Plates and cooked meat wait on this tray above a wood fire, in the rising heat.

- It is welded to the top of a 25 mm square tube, 781 mm long, which runs under its middle from left to right. That tube is its only support.
- The caps on the two uprights stand 781 mm apart at the tube's ends and rise 27 mm above its top. Below the tray they also lap the tube's front and rear faces, 45.5 mm in from each end and up to 1 mm below its top.
- It carries 10 kg of dishes, at worst all on the front or rear half.
- It must hold at least 0.35 m² of dishes and let heat and smoke through.
- Dishes must not slide off when the cart is pushed.
- Food may touch it. Rain falls on it, and it is scrubbed.
- Folds up to 1.25 m can be made.
- 300 are needed a year.

A tray of 775 x 520 mm gives 0.40 m² and leaves 3 mm to the cap at each end. It is 1.5 mm 304 sheet, laser cut and folded up on all four sides to 27 mm.

The rims keep the dishes on and make the thin sheet stiff. The tray overhangs its tube by about 250 mm to front and rear, and the two end rims act as brackets. With 10 kg spread over one half, 98 N at 118 mm from the tube's edge gives 11.5 Nm, or about 32 MPa in the two rims.

Heat passes through 56 slots, 205 x 14 mm, at 26 mm pitch. They lie in two rows, which leaves a solid strip 50 mm wide along the middle for the weld to the tube. Where the caps lap the tube, the weld must lie flush with its faces, so that they slide on. The folds stop 4 mm short of the tray's outer faces at the corners, so that they don't tear and water runs out.

The model, in CadQuery:

```python
"""Warming rack."""

import cadquery as cq

THIN = 1.5
WARMER_W, WARMER_D, WARMER_H, WARMER_SLOTS, WARMER_PITCH = 775, 520, 27, 28, 26


def folded(length, width, height, t):
    """Sheet folded up along both edges that run along X, inside radius t."""
    outer = (
        cq.Workplane("XY")
        .box(length, width, height, centered=(True, True, False))
        .edges("|X and <Z")
        .fillet(2 * t)
    )
    inner = (
        cq.Workplane("XY", origin=(0, 0, t))
        .box(length, width - 2 * t, height, centered=(True, True, False))
        .edges("|X and <Z")
        .fillet(t)
    )
    return outer.cut(inner)


relief = 1.5 * THIN + 1
front_back = folded(WARMER_W - THIN - 2 * relief, WARMER_D, WARMER_H, THIN)
sides = folded(WARMER_D - THIN - 2 * relief, WARMER_W, WARMER_H, THIN).rotate(
    (0, 0, 0), (0, 0, 1), 90
)
slots = (
    cq.Workplane("XY")
    .rarray(WARMER_PITCH, 255, WARMER_SLOTS, 2)
    .slot2D(205, 14, 90)
    .extrude(THIN)
)

result = front_back.union(sides).cut(slots)
```
